A laser scanner inside a robot vacuum looks out through a slot in the bumper. This part closes the slot, hides what lies behind it and lets the beam through at z = 82 mm.

Heights are from the floor, radii from the robot's centre, and angles from straight ahead. The slot runs from z = 74 to 88 mm and 67.5° to either side. The bumper wall's inner face has a radius of 169.5 mm, with a small step at z = 91 mm. Behind the wall, a rib 1.8 mm wide and 2 mm deep stands in the middle up to z = 72.2 mm. Two more, at x = ±90 mm, end at z = 70.45 mm.

The bumper moves in by 4 mm. Stay outside radius 166.5 mm between 26 and 39° and between 58 and 71°, and outside 160 mm elsewhere. It will be knocked against furniture at 0.3 m/s. Yearly need: 100,000.

Light has to pass and knocks have to be survived, which points to polycarbonate. I tint it dark, in a grade that must pass the scanner's wavelength. It is injection moulded and drawn toward the front, which works because the strip ends at 69.5° and never turns back on itself.

The strip is 2.4 mm thick and lies against the bumper's inner face. It runs from z = 70.6 to 90.9 mm, so it overlaps the slot by about 3 mm above and below and 6 mm at each end. That border takes the glue.

A notch 2 mm wide in the lower edge fits over the middle rib and centres the strip. The lower edge rests on the two outer ribs, so no jig is needed for gluing. Two shallow hollows, 5 mm deep, lie 14° to either side of the middle; the wall follows them at the same thickness.

The model, in CadQuery:

```python
"""Upper window."""

from math import cos, radians, sin
import cadquery as cq

SIDES = (1, -1)  # left, right


def step(at, length, angle):
    return at[0] + length * cos(radians(angle)), at[1] + length * sin(radians(angle))


RADIUS, HEIGHT, WALL = 172.5, 97, 3
INSIDE_R = RADIUS - WALL
UPPER_BAND = (74, 88)
WINDOW_ANGLE = 67.5
WINDOW_WALL = 2.4
SCOOP_ANGLE, SCOOP_DEPTH, SCOOP_R = 14, 5, 260
WINDOW_KEY = (62.4, 72.2)
WINDOW_RIB = 1.8


def turned(points, angle=360):
    """Revolves a profile of (radius, height) points about the Z axis."""
    return cq.Workplane("XZ").polyline(points).close().revolve(angle, (0, 0, 0), (0, 1, 0))


def band(z0, z1, half_angle, r0, r1, corner, flare):
    """A strip of the rim about the front, with round corners; its edges flare for draft."""
    return (
        turned([(r0, z0 + flare), (r1, z0 - flare), (r1, z1 + flare), (r0, z1 - flare)], 2 * half_angle)
        .edges("%LINE")
        .filter(lambda e: abs(e.startPoint().z - e.endPoint().z) < 2)
        .fillet(corner)
        .rotate((0, 0, 0), (0, 0, 1), -90 - half_angle)
    )


def scoop(side, floor, z1, grow):
    x, y = step((0, 0), INSIDE_R - SCOOP_DEPTH + SCOOP_R, -90 + side * SCOOP_ANGLE)
    r = SCOOP_R + grow
    inside = cq.Workplane("XY").circle(INSIDE_R + 0.5 - grow / 2).extrude(HEIGHT)
    return (
        turned([(r - 12, floor - grow - 0.3), (r, floor - grow + 0.3), (r, z1 + grow - 0.3), (r - 12, z1 + grow + 0.3)])
        .translate((x, y, 0))
        .intersect(inside)
    )


def window(z0, z1, floor):
    """A tinted strip behind one band, with a scoop on each side of the middle."""
    p = band(z0 - 3.4, z1 + 2.9, WINDOW_ANGLE + 2, INSIDE_R - WINDOW_WALL, INSIDE_R, 4, 0.05)
    for s in SIDES:
        p = p.union(scoop(s, floor, z1, WINDOW_WALL))
    for s in SIDES:
        p = p.cut(scoop(s, floor, z1, 0))
    key = (
        cq.Workplane("XZ", origin=(0, -RADIUS, 0))
        .center(0, sum(WINDOW_KEY) / 2)
        .rect(WINDOW_RIB + 0.2, WINDOW_KEY[1] - WINDOW_KEY[0] + 0.2)
        .extrude(INSIDE_R - 5 - RADIUS)
    )
    return p.cut(key)


result = window(*UPPER_BAND, UPPER_BAND[0])
```
